Two of these blades form a rotor that turns anticlockwise, seen from above, on an inspection drone. The pair must lift 4.5 N at about 3,700 rpm for long hovers, and 13 N at 6,300 rpm in bursts.

Measure from the rotor's shaft. Each blade swings freely on an upright pivot 11 mm out: a shoulder 5.0 mm across and 4.0 mm long, which also holds a 0.3 mm washer below the blade and a spring washer pressed to 0.5 mm above it. For packing, the blade folds at least 115° each way. Up to there it must clear two screw heads, 3.8 mm across, that stand 4.3 mm to either side of the shaft, square to the line of the pivots.

The nearest neighbouring shaft, with an equal rotor, is 342 mm away in plan. Expect rain, grit and −20 to 50 °C. Annual need: 120,000.

Long hover wants the largest disc that fits. Half of 342 mm is 171 mm; I stop at 165 mm, which keeps about 12 mm between tips.

The blade is injection-moulded in PA6-GF30, stiff enough at this thickness and repeatable, which balance needs. It is widest, 29.5 mm in plan, from 50 to 70 mm out, and narrows to 5.5 mm at the tip. Its angle falls from 20° to 9° because the outer part moves faster through the same downwash. Thickness falls from 2.8 to 1.1 mm, which keeps mass near the pivot.

The eye is 11 mm across and 3.2 mm thick: 0.3 + 3.2 + 0.5 fills the 4.0 mm shoulder. Its 5.15 mm hole swings freely. About 7.3 g at 75 mm radius pulls with some 240 N at 6,300 rpm. Over the 18 mm² beside the hole that is 13 MPa. Lift also bends the neck, which needs a spin test.

The neck is only about 10 mm wide at 22 mm radius, so that the blade clears the screw heads up to about 120° of fold.

CAD program (build123d, mm):

```python
"""Anticlockwise blade."""

import math
from functools import cache
from build123d import *

PROPELLER_D = 330
PIVOT_R = 11
PIVOT_D = 5
EYE_D = 11
EYE_T = 3.2
BLADE = [(14, 3.6, -3.6, 0, 2.8), (22, 4.8, -5.5, 7, 2.7), (34, 8.5, -12, 16, 2.5), (50, 11.5, -18, 20, 2.4), (70, 11.5, -18, 18, 2.2),
         (95, 10, -15.5, 15, 1.9), (120, 8, -12.5, 12, 1.6), (142, 5, -10.5, 10, 1.4), (157, 0.5, -10, 9, 1.2), (PROPELLER_D / 2, -5, -10.5, 9, 1.1)]


def tan(degrees):
    return math.tan(math.radians(degrees))


def flat(points, corner=0.0, at=Plane.XY):
    face = Face(Wire.make_polygon([(*p, 0) for p in points]))
    return at * (face.fillet_2d(corner, face.vertices()) if corner else face)


def turned(profile):
    """A profile (r, z), turned about Z."""
    return Solid.revolve(flat(profile, at=Plane.XZ), 360, Axis.Z)


def blade_point(station, along, side=0):
    """A point of a blade section: along runs from -1 at the trailing edge to 1, side is 1 on top and 0 on the camber line."""
    radius, lead, trail, angle, thick = station
    y, bulge = (lead + trail + along * (lead - trail)) / 2, max(1 - along * along, 0)
    camber = 0.03 * (lead - trail) * bulge * min(angle / 9, 1)
    return Vector(radius - PIVOT_R, y, y * tan(angle) + camber + side * thick / 2 * bulge ** 0.42 * (1 + 0.15 * along))


@cache
def blade():
    """The anticlockwise blade, with its pivot at the origin."""
    turns = [math.radians(90 + 22.5 * k) for k in range(16)]
    sections = [Wire(Edge.make_spline([blade_point(s, math.cos(a), math.copysign(1, math.sin(a))) for a in turns], periodic=True, parameters=list(range(17)))) for s in BLADE]
    with BuildPart() as blade:
        add(Solid.make_loft(sections))
        add(turned([(0, -EYE_T / 2), (EYE_D / 2 - 0.1, -EYE_T / 2), (EYE_D / 2, 0), (EYE_D / 2 - 0.1, EYE_T / 2), (0, EYE_T / 2)]).rotate(Axis.Z, 180))
        Hole((PIVOT_D + 0.15) / 2)
    return blade.part


result = blade()
```
